Between a robot's base and its body is an open slot, and this cover hides the mechanics that rise there. It stands on the base's flat lid. Take x forward from a point on the centre line, and heights from the lid's top. Two body channels pass up through it from x = -92 to 28, out to y = ±112 mm. So does a lidar that reaches x = 156 and must see out level at a height of about 50. The body's underside comes down to 37 behind x = -112. Four feet hold the cover. Their top faces, 16 × 18 mm, lie at height 33, centred at x = 110, y = ±131 and at x = -116, y = ±45. Their screws, at x = 110, y = ±109 and x = -94, y = ±45, are driven from above. It is wiped often and carries no load. One hundred are made a year.

The channels and the lidar have to pass through, so the cover is an open frame: a low wall with a rim turned inward. It is vacuum formed in 3 mm ABS as a closed tray, and the router then cuts out the middle. The walls have 2 degrees of draft and the top edge a 4 mm radius, so it leaves the tool easily and wipes clean.

It is 317 × 292 mm and 36 mm high. That leaves 1 mm under the body and about 14 mm below the lidar's line of sight. The rim is 25 mm wide, which gives the feet their full bonding face on its underside. The opening, 267 × 242 mm, reaches 12 mm past the foot screws, so a driver gets straight down to them and no screw shows in the cover.

The lower edge has a 4 mm high notch, 84 mm long, at each side.

The model, in build123d:

```python
"""Step cover. Here z counts from the floor; the lid's top is at lid_z."""

from functools import cache
from build123d import *

wall = 3  # all formed covers
paint_room = 0.1
lid_z = 207
step_x, step_half, step_top, step_rim, step_r = (-131, 186), 146, 243, 25, 14
step_notch, step_notch_x = (84, 4), -5
step_mid, step_length = sum(step_x) / 2, step_x[1] - step_x[0]
UP = (Align.CENTER, Align.CENTER, Align.MIN)


@cache
def step_form(depth=0):
    with BuildPart() as form:
        with BuildSketch(Plane.XY.offset(lid_z)), Locations((step_mid, 0)):
            RectangleRounded(step_length - 2 * depth, 2 * (step_half - depth), step_r - depth)
        extrude(amount=step_top - lid_z - depth, taper=2)
        fillet(form.faces().sort_by(Axis.Z)[-1].edges(), 4 - depth / 3)
    return form.part


step_window = (step_length - 2 * step_rim, 2 * (step_half - step_rim), 8)

with BuildPart() as cover:
    add(step_form())
    split(bisect_by=Plane.XY.offset(lid_z + paint_room))
    add(step_form(wall), mode=Mode.SUBTRACT)
    with BuildSketch(Plane.XY.offset(step_top)), Locations((step_mid, 0)):
        RectangleRounded(*step_window)
    extrude(amount=-wall, mode=Mode.SUBTRACT)
    with Locations((step_notch_x, 0, lid_z)):
        Box(step_notch[0], 2 * step_half + 10, step_notch[1], align=UP, mode=Mode.SUBTRACT)

result = cover.part
```
